- Carries the keys and display under a 150 × 57 window in a machine's cover. Datum: the middle of its top face, under the window's middle; x right, y back, z up.
- Two 1 mm walls, inner faces at x ±73.1, have pads at z −1, from y −22.5 to −5.5 and 27.5 to 35.5. M3 nuts sit in them at y 4.5 and 18.5, z −25.4.
- Room: y −37.5 to 45.5.
- Key caps, 7.5 across: (−40.5, −25, −9.5, 10.5; −17.5), (42, 60; −2), (51; −11, 7).
- Key board, 6 below: holes (−52, 0.5, 66; −22), (66; 18).
- Display board, 12 below: holes (−66, 42; ±14.5); view 82 × 18 at x −12.
- Flat films are glued on top.
- A key takes up to 3.6 N. Office use, 1,500 yearly.

Films need a flat, stiff ground, so I use 1 mm galvanised sheet, laser-cut, with a leg folded down at each end.

- **Outline:** 158 × 72 mm, larger than the window by 4 mm at each end and 7.5 mm front and back. Only at the legs do the bends and their reliefs start inside the window, by up to 2.9 mm; the films cover them. No gap shows.
- **Support:** the plate lies on the four pads, which set its height. The legs, 28 mm wide, pass outside the walls between the pads and only hold it there. Their 3.8 mm holes give the M3 screws some play, so they don't pull the plate off its pads.
- **Bends:** 1 mm reliefs beside each leg keep the plate's edge flat.
- **Stiffness:** the display's opening leaves 26.5 mm of sheet in front of it, and a key's hole leaves 17 mm of that. Were the plate only 17 mm wide all along, I would be 17 × 1³/12 = 1.42 mm⁴, and 3.6 N in the middle would bend it by 3.6 × 146³/(48 × 210,000 × 1.42) = 0.78 mm. The real plate bends less, and the key board goes down with it, so the keys still work.
- **Openings:** 9.5 mm for each key, 83 × 19 mm for the display.
- **Boards:** eight 4.2 mm holes take self-clinching standoffs, so no screw heads lie under the film.

The model, in build123d:

```python
"""Panel plate."""

from build123d import *

HEIGHT = 356
COVER_T = 0.8
COVER_COAT = 0.1
SKID_Z = HEIGHT - COVER_T - COVER_COAT  # the cover lies by its weight on the walls, at this height
SHEET = 1
M3_CLEAR = 3.4
CLINCH = {3: (4.2, 6.3, 1.5), 4: (5.4, 7.9, 2), 5: (6.4, 8.7, 2)}  # shank, body, height
CLINCH_HOLE = CLINCH[3][0]
CAGE = 73.1  # half the room between the walls
PANEL_Y = 101.5
PANEL_L, OVERLAY_T, FILM_T, RIM_T = 72, 0.25, 0.125, 0.75  # the overlay and the rim with their adhesive
RIM_GAP = 0.6  # the rim, the topmost film, stays so far under the cover, less 0.05 of adhesive under the lowest film
PANEL_TOP = SKID_Z - RIM_GAP - RIM_T - FILM_T - OVERLAY_T
PANEL_LEG_Y, PANEL_SCREW_Y, PANEL_SCREW_Z = (99, 127), (106, 120), 328
LCD_X = -12
LCD_VIEW = (82, 18)
LCD_HOLES = (108, 29)
KEY_ROW = (-40.5, -25, -9.5, 10.5)
KEY_ROW_Y = -17.5
KEY_CROSS = (51, -2)
KEY_STEP = 9
KEYS = [(x, KEY_ROW_Y) for x in KEY_ROW] + [(KEY_CROSS[0] + KEY_STEP * i, KEY_CROSS[1] + KEY_STEP * j) for i, j in ((-1, 0), (1, 0), (0, -1), (0, 1))]
KEY_BOARD_HOLES = [(-52, -22), (0.5, -22), (66, -22), (66, 18)]
OVERLAY, KEY_HOLE = (158, PANEL_L), 9.5  # the film is free inside KEY_HOLE; with its 1.6 N switch a key takes 2.3 to 3.6 N
LCD_POSTS = [(LCD_X + i * LCD_HOLES[0] / 2, j * LCD_HOLES[1] / 2) for i in (-1, 1) for j in (-1, 1)]
SIDES = (-1, 1)


def level(z):
    """Sketch plane with x and y."""
    return Plane.XY.offset(z)


def side(x):
    """Sketch plane with y and z."""
    return Plane.YZ.offset(x)


def front(y):
    """Sketch plane with x and z; it faces forward."""
    return Plane.XZ.offset(-y)


def span(a0, a1, b0, b1, r=0, mode=Mode.ADD):
    """A rectangle between two pairs of limits, in the open sketch."""
    with Locations(((a0 + a1) / 2, (b0 + b1) / 2)):
        if r:
            RectangleRounded(abs(a1 - a0), abs(b1 - b0), r, mode=mode)
        else:
            Rectangle(abs(a1 - a0), abs(b1 - b0), mode=mode)


def outline(*points, mode=Mode.ADD):
    """A polygon in the open sketch, whichever way round its corners are given."""
    turn = sum(a[0] * b[1] - a[1] * b[0] for a, b in zip(points, points[1:] + points[:1]))
    Polygon(*(points if turn > 0 else points[::-1]), align=None, mode=mode)


def pierce(plane, d, points, reach=2):
    """Round holes that reach so far to both sides of the plane, in the open part."""
    with Locations(*[plane.location * Pos(*p) for p in points]):
        Cylinder(d / 2, 2 * reach, mode=Mode.SUBTRACT)


def folded(plane, points, t=SHEET, r=None):
    """Section of folded sheet along a mid-line, with bends of inside radius r (one thickness if left out)."""
    line = [Vector(p) for p in points]
    normals = [Vector(a.Y - b.Y, b.X - a.X).normalized() for a, b in zip(line, line[1:])]
    shifts = [normals[0], *((m + n) / (1 + m.dot(n)) for m, n in zip(normals, normals[1:])), normals[-1]]
    faces = {s: [p + v * (s * t / 2) for p, v in zip(line, shifts)] for s in SIDES}
    with BuildSketch() as section:
        outline(*[(p.X, p.Y) for p in faces[-1] + faces[1][::-1]])
        for k, (m, n) in enumerate(zip(normals, normals[1:]), 1):
            inside = 1 if m.cross(n).Z > 0 else -1
            fillet(section.vertices().sort_by_distance(faces[inside][k])[0], r or t)
            fillet(section.vertices().sort_by_distance(faces[-inside][k])[0], (r or t) + t)
    return plane * section.sketch


def fold(plane, start, end, points, t=SHEET, r=None):
    """Adds that section to the open part from start to end; plane is level, side or front."""
    way = (plane(end).origin - plane(start).origin).normalized()
    extrude(folded(plane(start), points, t, r), amount=abs(end - start), dir=way)


x, low = CAGE + 1.5 * SHEET, PANEL_SCREW_Z - PANEL_TOP - 6
fore, aft = (y - PANEL_Y for y in PANEL_LEG_Y)
with BuildPart() as plate:
    with BuildSketch():
        RectangleRounded(*OVERLAY, 2)
        for s in SIDES:  # reliefs for the bends
            span(s * (CAGE - SHEET), s * OVERLAY[0], fore - SHEET, aft + SHEET, mode=Mode.SUBTRACT)
    extrude(amount=-SHEET)
    fold(front, fore, aft, [(-x, low), (-x, -SHEET / 2), (x, -SHEET / 2), (x, low)])
    with BuildSketch():
        with Locations((LCD_X, 0)):
            RectangleRounded(LCD_VIEW[0] + 1, LCD_VIEW[1] + 1, 1)
    extrude(amount=-SHEET, mode=Mode.SUBTRACT)
    pierce(level(0), KEY_HOLE, KEYS)
    pierce(level(0), CLINCH_HOLE, KEY_BOARD_HOLES + LCD_POSTS)
    for s in SIDES:
        pierce(side(s * x), M3_CLEAR + 0.4, [(y - PANEL_Y, PANEL_SCREW_Z - PANEL_TOP) for y in PANEL_SCREW_Y])

result = plate.part
```
